- Stands on the side of a robot's mast and holds a socket tube for the customer's own accessories.
- Datum: the mast's outer face. The wall is 4 mm steel with a 9 mm hole; a fitter can reach inside from the mast's open top.
- A moving chain passes 13.6 mm inside the datum.
- Socket: round tube, 24 mm outside, 90 mm long, lying level and parallel to the wall. It must clear the wall and be removable.
- Load: 1 kg on a rod, 200 mm from the post, so 2 N·m about the post's axis.
- Indoors, in plain sight and near hands; no sharp edges.
- 300 a year.

The load is small; the chain behind the wall is what needs care. I turn the post from aluminium bar as a blunt cone with its own M8 stud. The stud is 9 mm long: 4 mm of wall, a 4 mm thin nut and 1 mm over. It ends 4.6 mm short of the chain. Medium thread lock keeps the nut from working loose and dropping into the chain.

The base is 44 mm across, so the clamped ring resists the 2 N·m turning moment by friction. The cone narrows in one straight taper to 28 mm at 38 mm height, which leaves little to catch a sleeve and makes each mouth of the cross bore one smooth curve. Left plain, these mouths would be edges of about 50 degrees, and the rim of the end would be unbroken too, which misses the need for no sharp edges. All of them are rounded to 0.5 mm.

A 24.2 mm cross bore at 18 mm height takes the socket and holds it 6 mm off the mast. Above the bore 7.9 mm of metal remains, tapped M6 from the end for a set screw 8 mm long. Slackening it frees the tube. Powder coating finishes the part, with the stud, the cross bore and the M6 hole masked: a coat of 0.08 mm a side would clog the threads and take 0.16 mm of the bore's 0.2 mm play.

CAD program (CadQuery, mm):

```python
"""Accessory post. A cone on an M8 stud that ends well short of the chain, with a cross bore for the socket and a thread for the set screw that holds it."""

import cadquery as cq

POST_L = 38
SOCKET_X = 18
SOCKET_D = 24
EDGE_R = 0.5  # at the cross bore's mouths and the end's rim

# turned in YZ, so that the cone's seam lies clear of the mouths
post = (
    cq.Workplane("YZ")
    .polyline([(0, -9), (3.3, -9), (4, -8.3), (4, 0), (22, 0), (22, 4), (14, POST_L), (0, POST_L)])
    .close()
    .revolve(360, (0, 0, 0), (0, 1, 0))
)
socket = cq.Workplane("YZ", origin=(-30, 0, SOCKET_X)).circle((SOCKET_D + 0.2) / 2).extrude(60)

result = (
    post.cut(socket)
    .edges("%BSPLINE or >Z")
    .fillet(EDGE_R)
    .faces(">Z")
    .workplane(origin=(0, 0, POST_L))
    .hole(6, POST_L - SOCKET_X)
)
```
